The screws that hold a robot arm to its gearbox sit deep in a round pocket in the aluminium hub. The pocket needs a lid that keeps dust and packing scraps out.

- Pocket: 78 mm bore with a 0.5 mm lead-in, 71 mm deep. The screw heads are more than 60 mm down, and the middle of the floor is solid and free.
- The hub's face around the pocket is flat to at least 44 mm from the centre.
- The arm swings to and fro about the pocket's axis all day, and the lid must not work loose.
- Depot staff take it off to reach the screws, without prising at the hub's face, and put it back.
- 300 a year.

A lid that holds itself needs no screws in the hub's face, so this one is a firm press fit, turned from 6061-T6 like the hub. Its skirt measures 78.09 mm for the 78 mm bore. Even if the hub did not give at all, that squeeze would cause 0.09/78 × 69 000 = 80 MPa in the skirt, well within the alloy's strength.

The skirt reaches 6 mm into the bore and is 2 mm thick, so it can give a little as it goes in. A chamfer on its end starts it straight. The 82 mm rim, 2.5 mm thick, stops on the hub's face and covers the bore's lead-in.

Removal decides the middle. The web is 5 mm thick there and has an M5 thread right through. The skirt alone grips the bore with 80 × 2/39 = 4 MPa over 5 mm of its length, so the lid takes at least 4 × π × 78 × 5 × 0.2 = 1 kN to shift, and the web behind the skirt adds to that. This is too much for a pull by hand. A fully threaded M5 screw, 90 mm long, is turned in until it bears on the pocket's floor; it jacks the lid out squarely and no lever touches the hub.

Left empty, that thread is a 5 mm hole open to dust. An M5 × 5 set screw, as long as the web is thick, closes it. It sits flush, held with threadlocker, and comes out only to make way for the long screw.

CAD program (FreeCAD, mm):

```python
"""Hub cover. Pressed into the hub; the thread takes a long screw to jack it out."""

import FreeCAD as App
import Part
from FreeCAD import Vector

LEAD = 0.5  # lead-in chamfer of seats and spigots
HUB_POCKET = 78
COVER_D, COVER_T, COVER_SKIRT, COVER_WALL, COVER_WEB, COVER_PRESS = 82, 2.5, 6, 2, 5, 0.09


def section(*points):
    """A half section (radius, height), to be revolved about Z."""
    corners = [Vector(r, 0, z) for r, z in points]
    return Part.Face(Part.makePolygon(corners + corners[:1]))


skirt = (HUB_POCKET + COVER_PRESS) / 2
cover = section(
    (0, COVER_T),
    (COVER_D / 2 - LEAD, COVER_T),
    (COVER_D / 2, COVER_T - LEAD),
    (COVER_D / 2, 0),
    (skirt, 0),
    (skirt, LEAD - COVER_SKIRT),
    (skirt - LEAD, -COVER_SKIRT),
    (skirt - COVER_WALL, -COVER_SKIRT),
    (skirt - COVER_WALL, COVER_T - COVER_WEB),
    (0, COVER_T - COVER_WEB),
).revolve(Vector(0, 0, 0), Vector(0, 0, 1), 360)

# M5 right through; an M5 x 5 set screw keeps dust out
cover = cover.cut(Part.makeCylinder(5 / 2, COVER_WEB, Vector(0, 0, COVER_T - COVER_WEB)))

result = cover
Part.show(result)
```
